- Closes the back of a welding robot's base and carries all that plugs in there.
- Datum: the base's centre line at ground level; x right, y up, seen from behind.
- Base: face 281 wide at its top and 200 high; opening x ±122, y 13 to 126; M5 threads at x ±131, y 20, 100 and 180.
- Outside: size 16 B socket (opening 36 × 82, four M4 on 32 × 103); user socket with M20 × 1.5 thread and 24 mm hexagon; M12 grease fitting with a nut behind.
- Inside: circuit board 56 × 76 (four M3 on 48 × 68); battery 34 × 56 (two M3, 66 apart); earth bar 76 × 10 (two M4, 66 apart).
- A 32 mm supply cable hangs on the large socket.
- Welding shop, IP54. Fitters draw the plate out to reach the battery.
- 1,500 a year.

Everything mounts on one flat sheet, so the plate is laser-cut from S235, then drilled, tapped and painted. The threads and the earth bar's seat, 76 × 10 on the inside, are masked and stay bare, because the plate gets its own earth there.

It is 4 mm thick so that it can hold the threads itself: an M4 gets 5.7 turns, and the user socket's M20 × 1.5 gets 2.7. The M12 fitting gets only 2.3, and its nut makes up for that. No loose nuts are then needed behind the other parts. The M3 and M4 threads run right through, so thread lock on their screws must also keep water out. The earth bar's two screws go in dry, and a dab of sealant closes their holes from outside.

The outline, 280 wide from y 3 to 198, stays inside the base's face and laps the opening by 18 mm at each side for sealing.

All items must fit behind the opening. The large socket sits at x −20, y 68, with the board 16 mm to the left of its cut-out and the battery 23 mm to the right. The earth bar lies above the board, 8 mm clear. User socket and grease fitting stand one above the other at x 88, 44 mm apart.

The part in CadQuery (millimetres):

```python
"""Connector plate, lying flat on its inner face: x and y are the brief's, and z, here called UP, points out of the base."""

import cadquery as cq

CLEARANCE = {3: 3.4, 4: 4.5, 5: 5.5, 6: 6.6, 8: 9, 10: 11, 12: 13.5, 16: 18}

PANEL_W, PANEL_Z, PANEL_T = 280, (3, 198), 4
PANEL_SCREWS = [(y, z) for y in (-131, 131) for z in (20, 100, 180)]
SOCKET_AT, SOCKET_CUTOUT, SOCKET_SCREWS = (-20, 68), (36, 82), (32, 103)  # size 16 B bulkhead housing
USER_SOCKET_AT, GREASE_OUTLET_AT = (88, 52), (88, 96)
EARTH_AT = (-80, 113)
EARTH_SCREWS = 66
BOARD_AT = (-82, 62)
BOARD_SCREWS = (48, 68)
BATTERY_AT = (38, 68)
BATTERY_SCREWS = 66

socket_cutout = (
    cq.Workplane("XY", origin=(*SOCKET_AT, 0))
    .rect(*SOCKET_CUTOUT)
    .extrude(PANEL_T)
    .edges("|Z")
    .fillet(3)
)

plate = (
    cq.Workplane("XY", origin=(0, sum(PANEL_Z) / 2, 0))
    .rect(PANEL_W, PANEL_Z[1] - PANEL_Z[0])
    .extrude(PANEL_T)
    .edges("|Z")
    .fillet(5)
    .cut(socket_cutout)
)

# Clearance holes for the panel's screws
plate = plate.faces(">Z").workplane(origin=(0, 0, 0)).pushPoints(PANEL_SCREWS).hole(CLEARANCE[5])

# Threaded holes, at their nominal diameters
plate = plate.faces(">Z").workplane(origin=(*SOCKET_AT, 0)).rarray(*SOCKET_SCREWS, 2, 2).hole(4)
plate = plate.faces(">Z").workplane(origin=(*BOARD_AT, 0)).rarray(*BOARD_SCREWS, 2, 2).hole(3)
plate = plate.faces(">Z").workplane(origin=(*BATTERY_AT, 0)).polarArray(BATTERY_SCREWS / 2, 90, 360, 2).hole(3)
plate = plate.faces(">Z").workplane(origin=(*USER_SOCKET_AT, 0)).hole(20)  # M20 is the connectors' fine thread
plate = plate.faces(">Z").workplane(origin=(*EARTH_AT, 0)).polarArray(EARTH_SCREWS / 2, 0, 360, 2).hole(4)
plate = plate.faces(">Z").workplane(origin=(*GREASE_OUTLET_AT, 0)).hole(12)

result = plate
```
